Hoses and mains leads follow a gantry in a drag chain that lies down on the floor beside the track, and this part gives the chain a clean, straight bed. The chain is 150 mm wide and 62 mm high. From its fixed end, the datum, it lies down as far as 2,340 mm. Three steel plates, 100 mm wide and 15 mm above the floor, support the bed at 0, 999 and 1,998 mm. They are anchored to the floor one by one. Each has M6 threads 85 mm either side of the chain's centreline. The first plate also has M6 threads 30 mm before and after the datum, 60 mm either side, for a hose clamp and the chain's bracket. The hoses and leads reach this clamp from the workshop floor, over the end of the bed. Chain and lines weigh under 5 kg a metre. Grit and slag fall nearby. Sixty a year are needed.

The bed must be long, smooth and cheap, so it is one 3 mm galvanised sheet, laser-cut and bent up along both sides. It needs no paint, which the chain would rub off.

- **Length:** 2,440 mm, starting 50 mm behind the datum. It ends at 2,390 mm, just past the last point where the chain lies down.
- **Width:** 200 mm inside. The heads of the fixing screws stand at 85 mm, so they clear the chain by 5 mm and stay off the bends.
- **Sides:** 40 mm high. They stiffen the sheet between its supports and keep a stray chain in the trough. They stand 25 mm from the chain, though, and once it is more than 5 mm off its line it lies on the screw heads, so its two brackets must be set in line.

The four holes at the fixed end let the clamp and bracket screws reach the threads in the steel plate below. The pull of the chain therefore goes into that plate and not into thin sheet. All holes are 7 mm, which gives the M6 screws 0.5 mm of play each way. Plates set out by tape can easily miss that over 1,998 mm, so the trough is screwed to all three as a gauge before they are anchored.

At the end beside the clamp, the hoses and mains leads bend down over the sheet's edge to the workshop floor, 18 mm below. A square, laser-cut edge could cut into them, so the upper edge of that end is rounded to a radius of 2 mm. This is ground before the sheet is bent, while the edge is still straight, and so it runs on up the inside of both sides. All other edges are deburred.

CAD program (CadQuery, mm):

```python
"""Chain trough. Its origin is on its floor, at the chain's fixed end."""

import math
import cadquery as cq


def both(half, middle=0):
    return (middle - half, middle + half)


MODULE = 2
RACK_TEETH = 159
TOOTH_PITCH = math.pi * MODULE
RACK_STEP = RACK_TEETH * TOOTH_PITCH
SOLE_W = 100
TRAIL_SCREW_Y = both(60)
TROUGH_L = 2440
TROUGH_W = 200
TROUGH_H = 40
TROUGH_T = 3
TROUGH_SCREW_Y = both(85)
TROUGH_SOLES = 3
CHAIN_END_X = both(30)

near, far = both(TROUGH_W / 2)
trough = (
    cq.Workplane("YZ", origin=(-SOLE_W / 2, 0, 0))
    .polyline([
        (far, TROUGH_H),
        (far, 0),
        (near, 0),
        (near, TROUGH_H),
        (near - TROUGH_T, TROUGH_H),
        (near - TROUGH_T, -TROUGH_T),
        (far + TROUGH_T, -TROUGH_T),
        (far + TROUGH_T, TROUGH_H),
    ])
    .close()
    .extrude(TROUGH_L)
)
# bends have an inside radius of TROUGH_T
trough = trough.edges("|X").edges(">>Z[1]").fillet(TROUGH_T)
trough = trough.edges("|X").edges("<Z").fillet(2 * TROUGH_T)
# hoses and leads bend down over this edge; all others are deburred
trough = trough.edges(cq.selectors.NearestToPointSelector((-SOLE_W / 2, 0, 0))).fillet(2)
trough = (
    trough.copyWorkplane(cq.Workplane("XY"))
    .pushPoints([(x, y) for x in CHAIN_END_X for y in TRAIL_SCREW_Y])
    .hole(7, TROUGH_T)
    .pushPoints([(k * RACK_STEP, y) for k in range(TROUGH_SOLES) for y in TROUGH_SCREW_Y])
    .hole(7, TROUGH_T)
)

result = trough
```
